Each of three carriages drives itself along a fixed 8 mm lead screw by turning a nut. Please design the rotating piece that joins nut, belt pulley and bearings. z runs outward along the screw from the carriage's inner plane.

- Two 6801 bearings (12 x 21 x 5) of clearance C3 fill z 6 to 16, pressed into a 20.99 mm housing. Their inner rings are 14.9 mm outside and the outer rings start at 15.2.
- A fixed plate with a 19.4 mm hole lies at z 16 to 18.
- The pulley, bore 16 and 6.6 long, starts at z 23.
- The polymer nut has an M12 x 1 thread 8.5 long and a 15 mm flange; it goes in from the outer end, with thread locker.
- Inward of the bearings there is a 19.4 mm hole down to z 1.

Thrust is 25 N rated and 50 N peak either way, torque 83 mN m rated and 165 mN m peak, speed 1,500 rpm. End float would be a position error that no encoder sees. 1,500 a year.

Everything here is round and concentric, so it is turned from aluminium bar: the bearing seat first, then the pulley seat and thread in a collet.

End float is the main risk. The journal is 12.01 mm, a light press in both bearings. A 14.4 mm shoulder at z 16 touches only the inner ring, and a circlip in a groove at z 4.4 to 5.5 holds the other end, through a washer 12.1 x 14.4 x 0.5. The circlip has 0.1 mm of play in its groove, so the press fits must take outward thrust without slipping. Its lugs reach out to a circle of about 18 mm, over the outer ring, which stands still: straight on the bearing they would rub at 1,500 rpm. The washer touches only the inner ring and holds them 0.5 mm off; its bore slips over the journal. Inward of the groove 0.9 mm of metal is left, 3.6 times the groove's depth, where three times is usual. What play the bearings keep is to be measured.

The shoulder runs through the fixed plate's hole. The 18 mm flange starts at z 18.5, 0.5 mm clear of that plate, and stops the pulley at z 23. The pulley is pressed onto 16.05 mm, which carries the torque without a key.

The nut's thread is 10.2 mm deep with room for the tap's end behind it, and leaves a 2 mm wall under the pulley. The rest of the bore is 8.6 mm, 0.3 mm clear of the screw all round.

The model, in CadQuery:

```python
"""Nut hub. Turns in the housing's bearings, with the pulley outside and the lead screw's nut inside; z runs outward from the unit's plane."""

import cadquery as cq

HUB_JOURNAL = 12.01
PLATE_OUT = 6
HOUSING_OUT = 16


def turned(profile):
    """Revolves a profile of (diameter, z) about z."""
    return cq.Workplane("XZ").polyline([(d / 2, z) for d, z in profile]).close().revolve(360, (0, 0), (0, 1))


HUB_SEAT, HUB_END, HUB_BORE, HUB_THREAD, HUB_TAPPED = 23, 29.5, 8.6, 12, 10.2

root = HUB_END - HUB_TAPPED
hub = turned([(HUB_BORE, 3.5), (11.4, 3.5), (12, 3.8), (12, 4.4), (11.5, 4.4), (11.5, PLATE_OUT - 0.5),  # groove for DIN 471 12 x 1, with a washer of 0.5 between it and the bearing
              (HUB_JOURNAL, PLATE_OUT - 0.5), (HUB_JOURNAL, HOUSING_OUT), (14.4, HOUSING_OUT), (14.4, 18.5), (18, 18.5), (18, HUB_SEAT), (16.05, HUB_SEAT), (16.05, HUB_END - 0.4), (15.2, HUB_END),
              (HUB_THREAD, HUB_END), (HUB_THREAD, root), (HUB_THREAD - 1, root), (HUB_THREAD - 1, root - 2), (HUB_BORE, root - 2.7)])  # M12 x 1

result = hub
```
